Inside a pocket stapler's magazine, a slider keeps the strip of staples pressed against the front. Design that slider. Sizes in mm: x forward from the hinge axis, z up from the channel's floor.

- Channel: 9.6 wide inside, walls 0.6 thick. Each wall has a round-ended slot 2.0 high, centred at z = 3.8, from x = 4.5 to 51.8. The slider goes in from above and must not lift out.
- Staples: legs 8.8 apart inside, 4.8 high. Each is 0.5 thick, and the last one's rear face is at x = 73.0. Drawn back, the slider leaves 44 for staples.
- Blade: descends with its rear face at x = 73.1, and must not jam on the slider when the channel is empty.
- Feed spring: 3.6 outside, axis at z = 9.0, pulls forward with 0.55 to 2.3 N. Keep it long at the last staple.
- Cover: underside at z = 5.3, with a central opening 4.0 wide from x = 2 forward.
- 500,000 a year, used indoors.

The slider must run freely yet reach behind both legs. At 9.36 mm wide it has 0.12 mm play a side and, when centred, overlaps each leg by 0.28 mm. Acetal slides well on steel, and moulding forms lugs and hook in one shot.

The lugs sit 21.8 to 24.5 mm behind the face. Against the slots' ends they leave 44.2 mm for staples at the rear, and stop the face at x = 73.3 at the front. That is 0.2 mm into the blade's path, so a 1 mm bevel on the top front edge lets the blade push the slider back.

To snap in, each lug must give 0.48 mm. The floor therefore ends 13 mm behind the face, and the 1 mm sides behind it are free to bend: 1.5 × 1.0 × 0.48 / 10.2², with the lug's middle 10.2 mm behind the floor, is about 0.7 % strain.

A central rib rises through the cover's opening into a hook. It leans rearward to lengthen the spring, and its mouth faces down so that the loop can't slip off the top.

CAD program (CadQuery, mm):

```python
"""Pusher. x = 0 is its front face; z = 0 lies 3.8 mm above the channel's floor."""

from math import radians, tan
import cadquery as cq

DRAFT = 0.6  # of the mouldings
STAPLE_W = 9.4
MAG_T = 0.6
CHANNEL_HALF = STAPLE_W / 2 + 0.1  # takes No. 10 staples
MAG_UNDER = -4.4
MAG_FLOOR = MAG_UNDER + MAG_T
PUSHER_L, PUSHER_TOP, PUSHER_WALL, PUSHER_BEVEL = 26.5, 0.7, 1.0, 1.0
PUSHER_HALF = CHANNEL_HALF - 0.12  # just narrower than a staple: it runs free and bears on both legs
PUSHER_FLOOR_L, LUG_X, LUG_L, LUG_OUT = 12, -24.5, 2.7, 0.6
HOOK_X, HOOK_L, HOOK_W, HOOK_TOP, HOOK_KNEE = -26.4, 1.7, 1.2, 6.4, 3.3  # leans back over the hinge, to keep the spring long


def pusher_outside():
    """The pusher's block with its lugs, before it is cored out. Its face is at x = 0."""
    draft = (PUSHER_TOP - MAG_FLOOR) * tan(radians(DRAFT))
    block = (
        cq.Workplane("YX", origin=(-PUSHER_L / 2, 0, PUSHER_TOP))
        .rect(2 * PUSHER_HALF, PUSHER_L)
        .extrude(PUSHER_TOP - MAG_FLOOR, taper=DRAFT)
        .faces("<Z").edges("|X").chamfer(0.2)
    )
    lugs = (  # lugs, with a lead-in below
        cq.Workplane("YZ", origin=(LUG_X, 0, 0))
        .polyline([
            (PUSHER_HALF - draft, -PUSHER_TOP), (PUSHER_HALF + LUG_OUT, 0.3), (PUSHER_HALF + LUG_OUT, PUSHER_TOP),
            (-PUSHER_HALF - LUG_OUT, PUSHER_TOP), (-PUSHER_HALF - LUG_OUT, 0.3), (draft - PUSHER_HALF, -PUSHER_TOP),
        ])
        .close()
        .extrude(LUG_L)
    )
    return block.union(lugs)


w, back, draft = PUSHER_WALL, HOOK_X - HOOK_L, (HOOK_TOP - MAG_FLOOR) * tan(radians(DRAFT))

# with the hook of the feed spring
corners = [(-w, MAG_FLOOR), (-w, PUSHER_TOP), (HOOK_X + 4, PUSHER_TOP), (HOOK_X, HOOK_KNEE, 0.5), (HOOK_X - draft / 3, HOOK_TOP, 0.8),
           (back - 2 * w, HOOK_TOP, 0.8), (back - 2 * w, HOOK_TOP - 2.1), (back - w, HOOK_TOP - 2.1), (back - w, HOOK_TOP - 1.1, 0.4),
           (back, HOOK_TOP - 1.1, 0.4), (back, HOOK_KNEE), (-PUSHER_L, PUSHER_TOP + 0.8), (draft - PUSHER_L, MAG_FLOOR)]
spine = (
    cq.Workplane("XZ", origin=(0, HOOK_W, 0))
    .polyline([c[:2] for c in corners])
    .close()
    .extrude(2 * HOOK_W)
)
for x, z, *radius in corners:
    if radius:
        spine = spine.edges(cq.selectors.NearestToPointSelector((x, 0, z))).fillet(radius[0])
spine = spine.intersect(
    cq.Workplane("YZ", origin=(-2 * PUSHER_L, 0, 0))
    .polyline([(-HOOK_W / 2 - draft, MAG_FLOOR), (HOOK_W / 2 + draft, MAG_FLOOR), (HOOK_W / 2, HOOK_TOP), (-HOOK_W / 2, HOOK_TOP)])
    .close()
    .extrude(2 * PUSHER_L)
)

core = (
    cq.Workplane("YX", origin=(-w - 0.3 - PUSHER_L / 2, 0, PUSHER_TOP))
    .placeSketch(cq.Sketch().rect(2 * (PUSHER_HALF - w), PUSHER_L).vertices().fillet(0.5))
    .extrude(PUSHER_TOP - MAG_FLOOR, taper=DRAFT)
)
floor = (  # behind the floor, the sides spring in
    cq.Workplane("XY", origin=(-w - PUSHER_FLOOR_L, 0, MAG_FLOOR))
    .box(PUSHER_FLOOR_L, 2 * PUSHER_HALF - w, w, centered=(False, True, False))
)
bevel = (  # by this bevel the blade pushes the slider back
    cq.Workplane("XZ", origin=(0, PUSHER_HALF, 0))
    .polyline([(0, PUSHER_TOP), (-PUSHER_BEVEL, PUSHER_TOP), (0, PUSHER_TOP - PUSHER_BEVEL)])
    .close()
    .extrude(2 * PUSHER_HALF)
)

result = pusher_outside().cut(core).union(floor).union(spine).cut(bevel)
```
